We need a removable floor section that carries a mains power supply, 150 a year.

Measure from the centre of the floor's opening, which is 160 (x) by 260 (y) in 3 mm steel. M4 nuts in the floor lie at x ±65, y ±139; the section is fitted from below. The supply is 98 by 199, weighs 0.77 kg and is centred at x -27, y -22. Its base has M4 threads, 6.5 deep, 25 either side of that centre in x and 75 in y. Two strain reliefs for its wires have M3 threads 16 apart; they are centred at x -41.25 and -8, y 106.

During service the section may hang by its wires, about 20 N. The supply needs air beside it. On the -x side, screw heads leave 87 mm from the centre.

A flat steel plate, 3 mm thick, laser cut and zinc plated, carries the supply and closes the floor. It is 168 by 296 mm: a 4 mm lap at each side stays 3 mm off the screw heads, and an 18 mm lap at each end takes the four floor screws.

The supply has threads in its base, so it needs only four 4.5 mm holes; an M4x8 screw then enters it by 5 mm and cannot bottom in the 6.5 mm thread. Four 3.4 mm holes hold the strain reliefs. They are screwed to the plate itself, so if the tray hangs by its wires the pull stays off the terminals.

The supply covers most of the left side. The nine air slots, 50 by 4 mm, therefore lie to its right, starting 4 mm from its case.

The part in build123d (millimetres):

```python
"""Supply tray. The centre of the floor's opening lies at x 189, y -88 here."""

from collections import namedtuple
from functools import cache
from build123d import *

BOTH = (-1, 1)
CLEAR = {3: 3.4, 4: 4.5, 5: 5.5, 6: 6.6, 8: 9}
FLOOR_T = 3
VENT_L = 50
VENT_W = 4
VENT_PITCH = 12
VENT_COUNT = 9
Bay = namedtuple("Bay", "at w l")
SUPPLY_BAY = Bay((189, -88), 160, 260)
SUPPLY_VENT = (240, -110)
TRAY_SIDE = 4
TRAY_END = 18
TRAY_SCREW_IN = 15
PLATE_R = 6
SUPPLY_AT = (162, -110)
TERMINALS = ("spare", "+V", "-V", "link", "earth", "N", "L")
TERMINAL_PITCH = 9.5
WIRE_CLAMP_Y = 18
WIRE_CLAMP_SCREW_X = 8
terminal_x = lambda name: SUPPLY_AT[0] + TERMINAL_PITCH * (TERMINALS.index(name) - 3)
WIRE_CLAMPS = [(x, WIRE_CLAMP_Y) for x in ((terminal_x("+V") + terminal_x("-V")) / 2, terminal_x("N"))]
WIRE_CLAMP_SCREWS = [(x + k * WIRE_CLAMP_SCREW_X, y) for x, y in WIRE_CLAMPS for k in BOTH]
SUPPLY_SCREWS = [(i * 25, j * 75) for i in BOTH for j in BOTH]


def shifted(points, by):
    return [(x + by[0], y + by[1]) for x, y in points]


def circles(points, d):
    """Cuts round holes in the open sketch."""
    with Locations(*points):
        Circle(d / 2, mode=Mode.SUBTRACT)


tray_screws = lambda bay: shifted([(i * (bay.w / 2 - TRAY_SCREW_IN), j * (bay.l + TRAY_END) / 2) for i in BOTH for j in BOTH], bay.at)


def vents(at):
    """Cuts a row of slots in the open sketch."""
    with Locations(at), GridLocations(0, VENT_PITCH, 1, VENT_COUNT):
        SlotOverall(VENT_L, VENT_W, mode=Mode.SUBTRACT)


def tray_plan(bay):
    with BuildSketch() as plan:
        with Locations(bay.at):
            RectangleRounded(bay.w + 2 * TRAY_SIDE, bay.l + 2 * TRAY_END, PLATE_R)
        circles(tray_screws(bay), CLEAR[4])
    return plan.sketch


@cache
def make_supply_tray():
    with BuildPart() as tray:
        with BuildSketch():
            add(tray_plan(SUPPLY_BAY))
            circles(shifted(SUPPLY_SCREWS, SUPPLY_AT), CLEAR[4])
            circles(WIRE_CLAMP_SCREWS, CLEAR[3])
            vents(SUPPLY_VENT)
        extrude(amount=FLOOR_T)
    return tray.part


result = make_supply_tray()
```
